- Seals the joint between a robot vacuum's body and its dust bin, which slides straight against it and is taken out after most runs.
- Coordinates on the joint's face: x from the middle, z from the floor.
- Dirty air enters the bin through x -45 to 45, z 24 to 38. Clean air leaves through x -58 to -24, z 50 to 59 in the bin and 46 to 60 in the body. Corners have 2 mm radii.
- The two streams must not mix.
- The body's face is flat. The gap to the bin is 3.6 mm at z 61 and grows to 4.0 mm at z 21. The bin's face ends at z 62.6.
- Play in the bin's latch can open the gap by another 0.5 mm.
- A catch on the bin occupies x 20 to 40 from z 42.4 upward. Its lip enters a slot in the body's face, x 20 to 40, z 41.4 to 45.
- Fine dust, some damp.
- 100,000 a year.

The gap varies by 0.4 mm and can open by 0.5 mm more, so the seal must be soft and thick rather than precise. Foam of 5 mm is squeezed by 1.0 mm at the bottom and 1.4 mm at the top, and by at least 0.5 mm when the latch has taken up its play.

One piece surrounds both openings. It is quicker to stick on than two rings and keeps their spacing right. The 8 mm between the openings stay solid, which parts dirty air from clean.

Elsewhere the rim is mostly 3 mm wide. Along its top edge, at z 63, 2.6 mm of that bear on the bin. Above the dirty opening it ends at z 41, 0.4 mm below the slot and 1.4 mm below the catch; a 5 mm rim would run under it. The shape is flat with plain edges, so a steel-rule die cuts it from sheet in one stroke.

The model, in OpenSCAD:

```openscad
// Bin gasket. Squeezed by 1 to 1.4, of which the latch's play gives 0.5 back.
//
// Drawn flat: x from the middle, y is the height above the floor, z the thickness from the body's face toward the bin.

$fn = 96;

MOUTH = [-45, 45, 24, 38];
OUTLET_Z = [46, 60];
OUTLET_HALF = 17;
FAN = [-41, 64];
OUTLET = [FAN[0] - OUTLET_HALF, FAN[0] + OUTLET_HALF, OUTLET_Z[0], OUTLET_Z[1]];
BIN_FOAM = 5;
GASKET_WIDTH = 3;
CORNER_R = 2;

// Rounds outer and inner corners alike.
module rounded(r) {
    offset(r = -r) offset(r = 2 * r) offset(delta = -r) children();
}

module framed(b, r = CORNER_R) {
    rounded(r)
        translate([b[0], b[2]])
            square([b[1] - b[0], b[3] - b[2]]);
}

function bin_gasket_corners(m = MOUTH, o = OUTLET, w = GASKET_WIDTH) = [
    [m[0] - w, m[2] - w],
    [m[1] + w, m[2] - w],
    [m[1] + w, m[3] + w],
    [o[1] + w, m[3] + w],
    [o[1] + w, o[3] + w],
    [o[0] - w, o[3] + w],
    [o[0] - w, m[3] + w],
    [m[0] - w, m[3] + w]
];

module gasket() {
    linear_extrude(height = BIN_FOAM)
        difference() {
            rounded(CORNER_R) polygon(bin_gasket_corners());
            framed(MOUTH);
            framed(OUTLET);
        }
}

gasket();
```
